We need the top rail that runs across the front and the rear of a bench instrument's case, 80 a year. It spans 534 mm between two corner blocks. Their faces are 39 mm square with the outer corner cut at 45°, leaving 11 mm flats, and the rail should run flush with them. Measure from its inner and bottom faces. A 14 mm long plug enters each end; it fills 4 to 29.7 mm both ways, with its outer corner cut, and takes an M4 cross screw 7 mm from the rail's end and 23 mm up. A 2 mm coated wall panel comes up from below, 35 to 37 mm out, and reaches 5.5 mm in. At the front, a 10 mm floor plate hangs underneath on three M4 x 16 screws, 9 mm out, at the middle and 160 mm either side. Lifting the case may put 540 N on mid-span.

The end plugs call for a hollow, the wall panel for a slot, and both run the full length, so this is an extrusion: 6063-T6, sawn, milled to 534 mm and anodised.

The outline follows the corner blocks, with 2 mm rounds. The hollow leaves 4 mm walls on the inner and bottom sides, and its far side stands at 30 mm, giving the plug 0.3 mm of play. The slot is 2.5 mm wide for the coated 2 mm panel and 6 mm deep for its 5.5. A second slot in the inner face makes the section symmetrical.

Near each end a 4.5 mm hole passes the plug's cross screw. Three M4 threads in the bottom wall take the floor; 4 mm gives almost six pitches. At mid-span, 540 x 534/4 over a section modulus of about 3,600 mm³ is 20 MPa, far below yield.

The part in build123d (millimetres):

```python
"""End rail."""

from build123d import *

IN_Y = 267
TOP = 254
RAIL, RAIL_FLAT, RAIL_ROUND = 39, 11, 2  # section of top rails and posts, the flat at each side of its chamfer, and its edges
RAIL_Z = TOP - RAIL
HOLLOW_IN, HOLLOW_OUT, HOLLOW_KNEE, HOLLOW_ROUND = 4, 30, 16, 1  # the hollow of the sections, from their inner corner
SLOT_AT, SLOT_W, SLOT_DEEP = 34.8, 2.5, 6  # for the coated walls
TENON_L = 14
TENON_CROSS = 23
FLOOR_T = 10
FLOOR_SCREW_LAP = 9
FLOOR_Z = RAIL_Z - FLOOR_T
CLEAR = {2: 2.4, 3: 3.4, 4: 4.5, 5: 5.5, 8: 9}
DOWN = (Align.CENTER, Align.CENTER, Align.MAX)
PX = (1, 0, 0)
NX = (-1, 0, 0)
PY = (0, 1, 0)
PZ = (0, 0, 1)
NZ = (0, 0, -1)
SIDES = (1, -1)


def at(x, y, z, way=PZ, across=None):
    """A place whose z axis points along way."""
    return Location(Plane((x, y, z), x_dir=across or (PY if way[0] else PX), z_dir=way))


def drill(screws, d, depth, frame=Location()):
    """Holes under the screws, to a depth below their heads; frame is where the piece stands."""
    with Locations(*[frame.inverse() * screw for screw in screws]):
        Cylinder(d / 2, depth, align=DOWN, mode=Mode.SUBTRACT)


AS_TOP_RAIL = Pos(0, 0, RAIL_Z) * Rot(90, 0, 0)
CROSS_SCREW = at(0, TENON_CROSS, 0, NX)
FLOOR_SCREW_ROW = [at(FLOOR_SCREW_LAP, y, FLOOR_Z, NZ) for y in (-160, 0, 160)]


def hollow_section(play=0):
    """The hollow of rails and posts; with play, the section that slides in it."""
    far, knee = HOLLOW_OUT - play, HOLLOW_KNEE - play / 2
    with BuildSketch(mode=Mode.PRIVATE) as section:
        Polygon((HOLLOW_IN, HOLLOW_IN), (far, HOLLOW_IN), (far, knee), (knee, far), (HOLLOW_IN, far), align=None)
        fillet(section.vertices(), HOLLOW_ROUND + play)
    return section.sketch


def rail_section():
    hollow = hollow_section()
    with BuildSketch(mode=Mode.PRIVATE) as section:
        Polygon((0, 0), (RAIL, 0), (RAIL, RAIL_FLAT), (RAIL_FLAT, RAIL), (0, RAIL), align=None)
        fillet([v for v in section.vertices() if min(v.X, v.Y) > 1], RAIL_ROUND)
        add(hollow, mode=Mode.SUBTRACT)
        with Locations((SLOT_AT + SLOT_W / 2, 0), Pos(0, SLOT_AT + SLOT_W / 2) * Rot(0, 0, 90)):
            Rectangle(SLOT_W, 2 * SLOT_DEEP, mode=Mode.SUBTRACT)
    return section.sketch


def tenon_holes(half):
    drill([Pos(0, 0, z * (half - TENON_L / 2)) * CROSS_SCREW for z in SIDES], CLEAR[4], HOLLOW_IN)


with BuildPart() as rail:
    extrude(rail_section(), IN_Y, both=True)
    tenon_holes(IN_Y)
    drill(FLOOR_SCREW_ROW, 4, FLOOR_T + HOLLOW_IN, AS_TOP_RAIL)

result = rail.part
```
